Two surge cartridges plug in side by side on a 35 mm rail. This is the housing of the left pole of their base.
- Datum: middle of the rail's front face at this pole; x up, y out, z right.
- Rail lips: 1 mm thick, edges at x ±17.5. A sprung latch, 2.5 mm thick, slides along x at y -3.7 to -1.2 under the lower lip.
- The next device ends at z -9.05. A partition closes this pole from z 8.1.
- Cartridge: 45 mm high, back at y 18; blades 1.21 x 7.5 mm at x ±13.2; a rib at x 1 to 2.8 reaches back to y 12. It must fit one way only, and plugs in with about 50 N.
- Spring sockets behind the blades, rearmost face at y 4.15. The lower one is earth: a strip at x -22.3 to -16.7, y 14.1 to 15.3, joins it to the right pole's.
- Terminals at both ends: M5 screws at x ±35, 9.5 mm heads up to y 31.9, to stay captive.
- 500 V DC, self-extinguishing; a 12 mm finger reaches nothing live, cartridge out.
- 20,000 a year.

With the cartridge out, its live upper socket must stay out of reach, so a floor at y 18 covers both sockets and leaves only two slots of 1.5 x 7.8 mm for the blades. A blind groove, from x 0.75 to 3.05, takes the cartridge's rib. Turned upside down, the rib lands on solid floor.

I mould the shell in PA6 V0, which insulates and is self-extinguishing. It is open towards the partition, so sockets, terminals and latch are laid in from that side and long rivets close the stack. A slide from the front forms the screw wells and blade slots.

Posts stand 0.1 to 0.16 mm behind the sockets and take the push of plugging in. The screw wells start at 8 mm, narrower than the 9.5 mm heads, which keeps the screws in, and their heads lie about 9 mm deep. Ledges under the heads take the driver's push.

On the rail, a fixed hook reaches 2 mm behind the upper lip, and a channel guides the latch below. The outer side wall is 1.8 mm.

The model, in FreeCAD:

```python
"""Left surge shell."""

import FreeCAD as App
import Part
from FreeCAD import Vector
from math import radians, tan

DRAFT = 0.5
PITCH, HALF, SIDE, WALL, NOSE = 18, 8.95, 1.8, 1.5, 22.5
ROOM = HALF - SIDE
FOOT, RECESS, HOOK, LIP_SLOT = 5.4, 17.65, 15.5, 1.2  # foot for EN 60715
LATCH_T = 2.5
LATCH_LUG = -22.4
LUG_T = 2
LATCH_BACK = -LIP_SLOT - LATCH_T - 0.25
SPRING_L = 15
RIVET_D = 2.5
RIVET_SINK = 0.6
RIVET_EDGE = 3.2
RIVET_BOSS = 6.2
TAIL_Y = 21
TAIL_W = 7.5
CLIP_T = 0.91
CAGE_T = 1.9
CAGE_L = 10
CAGE_W = 9
SCREW_D, SCREW_L = 5, 12
POCKET, MOUTH, MOUTH_W, BARRIER = (11.6, 37), (13.1, 21.9), 10, 7.6  # terminal pocket, wire entry and inner wall
SURGE_END = 45
SURGE_SHOULDER = 42
SURGE_SCREW = 35
SURGE_HOLE = 8
SURGE_DROP = 4.8  # the terminals lie this much further back than TAIL_Y, POCKET and MOUTH say
SURGE_RIVET, WELL = (26.2, 37.8), 18
KEY_X, KEY_Y = (1, 2.8), 12  # off-centre rib on the cartridge's back
SURGE_RIM = (PITCH - SIDE) / 2
BLADE_X = 13.2
SOCKET_T = 0.91
EARTH_X = -19.5
EARTH_W = 5.6


def outline(points):
    return Part.Face(Part.makePolygon(points + points[:1]))


def rect(x0, x1, y0, y1):
    return [(x0, y0), (x1, y0), (x1, y1), (x0, y1)]


def both_ends(x0, x1, y0, y1):
    return [rect(x0, x1, y0, y1), rect(-x1, -x0, y0, y1)]


def mirrored(*points):
    return [(s * x, y) for x, y in points for s in (1, -1)]


def drafted(points, z, amount, taper=DRAFT):
    """An anticlockwise outline extruded from height z so that it narrows away from there."""
    inset = abs(amount) * tan(radians(taper))
    start = [Vector(x, y, z) for x, y in points]
    count = len(start)
    end = []
    for i, p in enumerate(start):
        u = (p - start[i - 1]).normalize()
        v = (start[(i + 1) % count] - p).normalize()
        k = inset / (1 + u.dot(v))
        end.append(p + Vector(-(u.y + v.y) * k, (u.x + v.x) * k, amount))
    low, high = (start, end) if amount > 0 else (end, start)
    faces = [outline(low[::-1]), outline(high)]
    for i in range(count):
        j = (i + 1) % count
        faces.append(outline([low[i], low[j], high[j], high[i]]))
    return Part.makeSolid(Part.makeShell(faces))


def foot(end):
    """The back of a module, with the rail's recess and the fixed hook."""
    return [(-end, -FOOT), (-RECESS, -FOOT), (-RECESS, 0), (RECESS, 0), (RECESS, -LIP_SLOT), (HOOK, -LIP_SLOT),
            (HOOK, 3 - FOOT), (HOOK + 3, -FOOT), (end, -FOOT)]


def back_room(end, screw, drop=0):
    """Outlines: the hollow between the foot and the terminal pockets."""
    return [rect(BARRIER - screw, screw - BARRIER, 5.7, POCKET[0]),
            rect(-RECESS - 1, screw - BARRIER, WALL, POCKET[0]),
            rect(RECESS + WALL, end - WALL, WALL - FOOT, POCKET[0] - drop - WALL)]


def terminal_pockets(screw, drop=0):
    """Outlines: the cages' pockets, and the slits for the contact tails."""
    return (both_ends(screw - CAGE_L / 2 - 0.3, screw + CAGE_L / 2 + 0.3, POCKET[0] - drop, POCKET[1] - drop)
            + both_ends(screw - CAGE_L, screw, TAIL_Y - CLIP_T - 0.3 - drop, TAIL_Y + 0.3 - drop))


def latch_channel(end):
    """Outlines: the latch's guide, and the pocket of its spring."""
    return [rect(-end - 1, 1 - RECESS, LATCH_BACK, 0.25 - LIP_SLOT),
            rect(LATCH_LUG - SPRING_L - 0.1, LATCH_LUG + LUG_T + 0.1, -2, 4.2)]


def latch_backing(end, rim):
    """The wall behind the latch: the shell gives half of it up to the partition, so that both sides carry it."""
    past = 0.5
    return drafted(rect(-end - past, past - RECESS, -FOOT - past, LATCH_BACK + past), rim, -rim)


def cage_guides(screw, wall_z, drop=0):
    """From a side wall: ribs that keep each cage from turning, and a ledge under the screw's head that takes the driver's push."""
    head = TAIL_Y + SCREW_L - drop
    guides = []
    for x in (screw - 3.4, screw + 3.4):
        for rib in both_ends(x - 0.6, x + 0.6, POCKET[0] - drop + 1.5, head - 1):
            guides.append(drafted(rib, wall_z, abs(wall_z) - CAGE_W / 2 - CAGE_T - 0.2, taper=0))
    for ledge in both_ends(screw - 4.1, screw + 4.1, head - 2, head - 0.2):
        guides.append(drafted(ledge, wall_z, abs(wall_z) - SCREW_D / 2 - 0.5))
    return guides


def wire_entries(end, screw, rim, drop=0):
    """The notches in a shell's ends."""
    past = 1
    mouths = both_ends(screw + CAGE_L / 2 + 0.3 - past, end + past, MOUTH[0] - drop, MOUTH[1] - drop)
    return [drafted(mouth, rim, -MOUTH_W / 2 - rim) for mouth in mouths]


def rivet_holes(points, face, other):
    """Holes between two faces, sunk for the rivet's rim at the first."""
    height = other - face
    wide = (RIVET_D + 0.1 + height * tan(radians(2 * DRAFT))) / 2
    narrow = wide - height * tan(radians(DRAFT))
    holes = []
    for x, y in points:
        holes.append(Part.makeCone(narrow, wide, height, Vector(x, y, face)))
        holes.append(Part.makeCylinder(4.2 / 2, RIVET_SINK, Vector(x, y, face)))
    return holes


def surge_outline():
    tower = [(SURGE_END, SURGE_SHOULDER - 4), (SURGE_END - 4, SURGE_SHOULDER), (NOSE + 0.25, SURGE_SHOULDER), (NOSE + 0.25, WELL)]
    x0, x1, y = KEY_X[0] - 0.25, KEY_X[1] + 0.25, KEY_Y - 0.25
    return foot(SURGE_END) + tower + [(x1, WELL), (x1, y), (x0, y), (x0, WELL)] + [(-x, y) for x, y in tower[::-1]]


SURGE_RIVETS = [(SURGE_END - RIVET_EDGE, RIVET_EDGE - FOOT), (RIVET_EDGE - SURGE_END, RIVET_EDGE), *mirrored(SURGE_RIVET)]


def surge_front_cuts():
    """What is sunk into a surge shell from the front: screw wells, blade slots and the shoulders' bevels."""
    forward = Vector(0, 1, 0)
    cuts = []
    for s in (1, -1):
        x = s * SURGE_SCREW
        cuts.append(Part.makeCone(SURGE_HOLE / 2, SURGE_HOLE / 2 + 11 * tan(radians(DRAFT)), 11,
                                  Vector(x, POCKET[1] - SURGE_DROP - 0.5, 0), forward))
        cuts.append(Part.makeCylinder(5.2, 60, Vector(x, SURGE_SHOULDER - 1, 0), forward).rotated(Vector(x, 0, 0), forward, 90))
        cuts.append(Part.makeBox(1.5, 80, TAIL_W + 0.3, Vector(s * BLADE_X - 0.75, WELL - WALL - 0.5, -TAIL_W / 2 - 0.15)))
    cuts.append(Part.makeBox(SURGE_END - SURGE_SCREW, 60, 4.6, Vector(SURGE_SCREW, SURGE_SHOULDER - 1, -2.3)))
    bevel = outline([Vector(-SURGE_END, SURGE_SHOULDER - 1, SURGE_RIM), Vector(-SURGE_END, 100, SURGE_RIM),
                     Vector(-SURGE_END, 100, SURGE_RIM - 1.2), Vector(-SURGE_END, SURGE_SHOULDER + 0.5, SURGE_RIM - 1.2)])
    cuts.append(bevel.extrude(Vector(2 * SURGE_END, 0, 0)))
    return cuts


def socket_guides(wall_z):
    height = abs(wall_z) - TAIL_W / 2 - 0.15
    return [drafted(rib, wall_z, height) for rib in both_ends(BLADE_X - 7, BLADE_X + 0.2, 8.4, 9.6)]


SOCKET_LOOP = 4.6
SOCKET_RUN = TAIL_Y - SURGE_DROP - SOCKET_T / 2
EARTH_Y = SOCKET_RUN - SOCKET_T / 2

shell = drafted(surge_outline(), SURGE_RIM, -HALF - SURGE_RIM)
shell = shell.makeChamfer(1, [e for e in shell.Edges
                              if e.CenterOfMass.z < -HALF + 0.01 and e.CenterOfMass.y > POCKET[1]])

# the hollows overlap, so that their drafted walls join
barrier, seat, roof = SURGE_SCREW - BARRIER, EARTH_Y - 0.3, SURGE_SHOULDER - 3
depth = SURGE_RIM + ROOM
hollows = back_room(SURGE_END, SURGE_SCREW, SURGE_DROP)
hollows.append(rect(-barrier, barrier, POCKET[0] - 2, WELL - WALL))
hollows += both_ends(NOSE + 1.6, barrier, POCKET[0], SURGE_RIVET[1] - 2.8)
hollows += both_ends(SURGE_END - 3.3, SURGE_END - WALL, MOUTH[1] - SURGE_DROP + WALL, roof - WALL)
hollows += both_ends(SURGE_SCREW - CAGE_L / 2, SURGE_SCREW + CAGE_L / 2, POCKET[1] - SURGE_DROP + 3, roof)
hollows += terminal_pockets(SURGE_SCREW, SURGE_DROP)
hollows += latch_channel(SURGE_END)

# what is left standing in them widens towards the floor
walls = [rect(KEY_X[0] - WALL, KEY_X[1] + WALL, KEY_Y - WALL, WELL)]
walls += both_ends(EARTH_W / 2 - EARTH_X + 0.3, barrier + 1, seat - 1.8, seat)  # seat and backing rib of each socket
walls += both_ends(BLADE_X + 1.7, BLADE_X + 3.1, 8, 13)
walls += both_ends(BLADE_X - 2.6, BLADE_X - 0.8, 0, SOCKET_LOOP - SOCKET_T / 2 - 0.2)  # takes the push of plugging in
standing = [drafted(wall, SURGE_RIM, -depth, taper=-DRAFT) for wall in walls]
for x, y in SURGE_RIVETS[:2]:
    standing.append(Part.makeCone(RIVET_BOSS / 2 + depth * tan(radians(DRAFT)), RIVET_BOSS / 2, depth, Vector(x, y, -ROOM)))

rooms = [drafted(hollow, SURGE_RIM, -depth) for hollow in hollows]
room = rooms[0].multiFuse(rooms[1:]).removeSplitter()
for solid in standing:
    room = room.cut(solid)

shell = shell.cut(room)
shell = shell.multiFuse(cage_guides(SURGE_SCREW, -ROOM, SURGE_DROP) + socket_guides(-ROOM)).removeSplitter()
cuts = wire_entries(SURGE_END, SURGE_SCREW, SURGE_RIM, SURGE_DROP)
cuts.append(latch_backing(SURGE_END, SURGE_RIM))
cuts += surge_front_cuts()
cuts += rivet_holes(SURGE_RIVETS, -HALF, SURGE_RIM)
for solid in cuts:
    shell = shell.cut(solid)

result = shell.removeSplitter()
Part.show(result)
```
